From the top of a thyristor chip, 10 x 10 x 0.4 mm, 101 A rms and surges of 1500 A for 10 ms must reach a copper pad beside it. With the chip's centre and underside as datum, its contact is 8 x 8 mm with the corner towards (-3.3, -3.3) cut off by 3.8 mm for the gate, and the landing area is x = 6.5 to 9.5, y = 5 to 11.5, at height 0. The chip's rim and the copper round it are at up to 1200 V against this part, under gel, so it must stay at least 0.7 mm clear of them; 400,000 a year.

The pad lies diagonally off the chip, so the clip leaves over one side and turns. It is stamped and bent from 0.6 mm copper ETP.

Its plate has the contact's own outline, which keeps it off the gate and spreads the current over the whole cathode. A 1.5 mm hole in the middle vents the solder.

From y = 3.8 mm it rises at 45° and passes 1.0 mm above the chip's rim and 1.4 mm above the copper. The slope comes nearest to the rim, at 0.8 mm. A tongue 5 mm wide then turns off sideways, comes down at 45° and ends at x = 9.2, just inside the landing area.

The tongue is the narrowest section, 5 x 0.6 = 3 mm². The surge, 11,250 A²s, heats it by about 6 K. The arch also gives a little when chip and copper expand differently.

The model, in FreeCAD:

```python
"""Cathode clip."""

import math

import FreeCAD as App
import Part
from FreeCAD import Vector

CHIP_T = 0.4
CATHODE_W = 8
GATE_CORNER = 3.8
CLIP_W, CLIP_T, CLIP_END, CLIP_BROW, CLIP_TOE, VENT_D = 5, 0.6, 10.5, 5.2, 9.2, 1.5
ARCH_Y, ARCH_H = 3.8, 1  # the clip arches over the chip's edge


def strip_section(path, thickness, radius):
    """Side view of a strip that is bent along a centre line."""
    points = [Vector(0, y, z) for y, z in path]
    normal = Vector(1, 0, 0)
    bend = radius + thickness / 2
    sides, starts, ends = [], [], []
    for shift in (-thickness / 2, thickness / 2):
        # The strip is level at both ends
        start = points[0] + Vector(0, 0, shift)
        end = points[-1] + Vector(0, 0, shift)
        starts.append(start)
        ends.append(end)
        side = []
        for before, corner, after in zip(points, points[1:], points[2:]):
            u = (corner - before).normalize()
            v = (after - corner).normalize()
            inward = (v - u).normalize()
            half_turn = u.getAngle(v) / 2
            reach = bend * math.tan(half_turn)
            centre = corner + inward * (bend / math.cos(half_turn))
            p1 = corner - u * reach + normal.cross(u) * shift
            p3 = corner + v * reach + normal.cross(v) * shift
            p2 = centre - inward * (p1 - centre).Length
            side.append(Part.LineSegment(start, p1).toShape())
            side.append(Part.Arc(p1, p2, p3).toShape())
            start = p3
        side.append(Part.LineSegment(start, end).toShape())
        sides.append(side)
    lower, upper = sides
    toe = Part.LineSegment(*ends).toShape()
    heel = Part.LineSegment(*starts).toShape()
    return Part.Face(Part.Wire(lower + [toe] + upper[::-1] + [heel]))


def rise(start, thickness):
    """Centre line along the chip's top, and up from it at 45 degrees."""
    on_chip = CHIP_T + thickness / 2
    return (start, on_chip), (ARCH_Y, on_chip), (ARCH_Y + ARCH_H, on_chip + ARCH_H)


def fall(brow, end, thickness):
    """Centre line from the arch's top, down at 45 degrees, and along the copper."""
    low, drop = thickness / 2, CHIP_T + ARCH_H
    return (brow, low + drop), (brow + drop, low), (end, low)


CLIP_CREST = CHIP_T + ARCH_H + CLIP_T / 2
CLIP_PATH = (*rise(-CATHODE_W / 2, CLIP_T), (CLIP_END, CLIP_CREST))
TONGUE_PATH = ((CATHODE_W / 2, CLIP_CREST), *fall(CLIP_BROW, CLIP_TOE, CLIP_T))


def polygon(*points):
    """Flat face at z = 0 with the given corners."""
    corners = [Vector(x, y, 0) for x, y in points]
    return Part.Face(Part.makePolygon(corners + corners[:1]))


def cathode_face():
    """The chip's top contact, with one corner left free for the gate."""
    w = CATHODE_W / 2
    return polygon((-w, GATE_CORNER - w), (GATE_CORNER - w, -w), (w, -w), (w, w), (-w, w))


half, root = CATHODE_W / 2, CLIP_END - CLIP_W
clip = strip_section(CLIP_PATH, CLIP_T, CLIP_T).translated(Vector(-half, 0, 0)).extrude(Vector(2 * half, 0, 0))

# A plate on the cathode, clear of the gate and vented for the solder
height = CLIP_CREST + CLIP_T
plate = polygon((-half, 0), (half, 0), (half, CLIP_END), (CLIP_W - half, CLIP_END), (-half, root))
outline = cathode_face().extrude(Vector(0, 0, height)).fuse(plate.extrude(Vector(0, 0, height))).removeSplitter()
outline = outline.cut(Part.makeCylinder(VENT_D / 2, height))
clip = clip.common(outline)

# The tongue turns off sideways and lands on the copper pad beside the chip
tongue = strip_section(TONGUE_PATH, CLIP_T, CLIP_T).translated(Vector(-CLIP_W / 2, 0, 0)).extrude(Vector(CLIP_W, 0, 0))
place = App.Placement(Vector(0, root + CLIP_W / 2, 0), App.Rotation(Vector(0, 0, 1), -90))
clip = clip.fuse(tongue.transformed(place.toMatrix())).removeSplitter()

result = clip
Part.show(result)
```
